Close the back of a lunar rover's stereo camera housing against fine dust. The housing is 114 x 24 mm outside; seen from the centre of its back face, its opening is 102 x 20 mm, and M2 threads for screws with 3.8 mm heads lie at x ±54, y ±9. In the middle of one long edge, leads leave through a notch 6 mm wide with a soft seal, which this part must hold down. Once it is on, a bracket is screwed flat against each 24 mm end of the housing, and reaches back past this part. It carries no outside load, has to come off for service, and is needed eight times a year.

This is a flat cover, so I cut it by laser from 6061 sheet, with no bend and no machining. It measures 113 x 24 mm, which is the housing's outline less 0.5 mm at each end. That way it rests on the 6 mm end walls and the 2 mm side walls, and reaches over the notch to press on the lead seal.

Nothing pushes on it from outside, so 1.5 mm is strong enough, and it weighs 11 g. But it doesn't keep out fine dust by itself: along the long edges the screws are 108 mm apart, and each newton with which the lead seal pushes back bows the lid by about 0.06 mm. So I have a 1 mm bead of low-outgassing silicone laid round the housing's opening before the lid is screwed down; it is cut for service and laid anew. The bead also shuts in the housing's air, which in vacuum would push on the lid with about 200 N and could tear it loose. So the lid has a 4 mm hole in its middle too, with a 12 mm disc of 5 µm steel mesh glued over it after anodising. Four 2.4 mm holes give the M2 screws 0.2 mm of play all round. They sit 3 mm in from the long edges and 2.5 mm in from the ends, so the 3.8 mm heads stay within the outline. At the housing's full 114 mm, that play would let the lid stand 0.2 mm past the housing's end and keep a bracket from seating. At 113 mm it stays 0.3 mm inside, even when it is pushed right over.

The two faces are alike and the holes are symmetrical, so it can't be fitted wrongly; the mesh may face either way. Tumbling rounds the cut edges before anodising.

The part in OpenSCAD (millimetres):

```openscad
// Camera lid.

$fn = 96;

CLEAR_2 = 2.4;
CAMERA_W = 114;
CAMERA_H = 24;
CAMERA_END_T = 6;
CAMERA_LID_T = 1.5;
CAMERA_LID_W = CAMERA_W - 1;  // clear of the brackets, whatever the screws' play
LID_VENT_D = 4;  // the silicone bead shuts the air in; a 12 mm mesh disc is glued over this hole
LID_SCREW_Y = 9;
eps = 0.01;

function four(x, y, about = 0) = [for (i = [-1, 1], j = [-1, 1]) [about + i * x, j * y]];

// Holes that go down from z = 0.
module holes(points, d, depth) {
    for (p = points)
        translate([p[0], p[1], -depth - eps])
            cylinder(d = d, h = depth + 2 * eps);
}

LID_HOLES = four((CAMERA_W - CAMERA_END_T) / 2, LID_SCREW_Y);

module lid() {
    difference() {
        translate([-CAMERA_LID_W / 2, -CAMERA_H / 2, 0])
            cube([CAMERA_LID_W, CAMERA_H, CAMERA_LID_T]);
        translate([0, 0, CAMERA_LID_T]) {
            holes(LID_HOLES, CLEAR_2, CAMERA_LID_T);
            holes([[0, 0]], LID_VENT_D, CAMERA_LID_T);
        }
    }
}

lid();
```
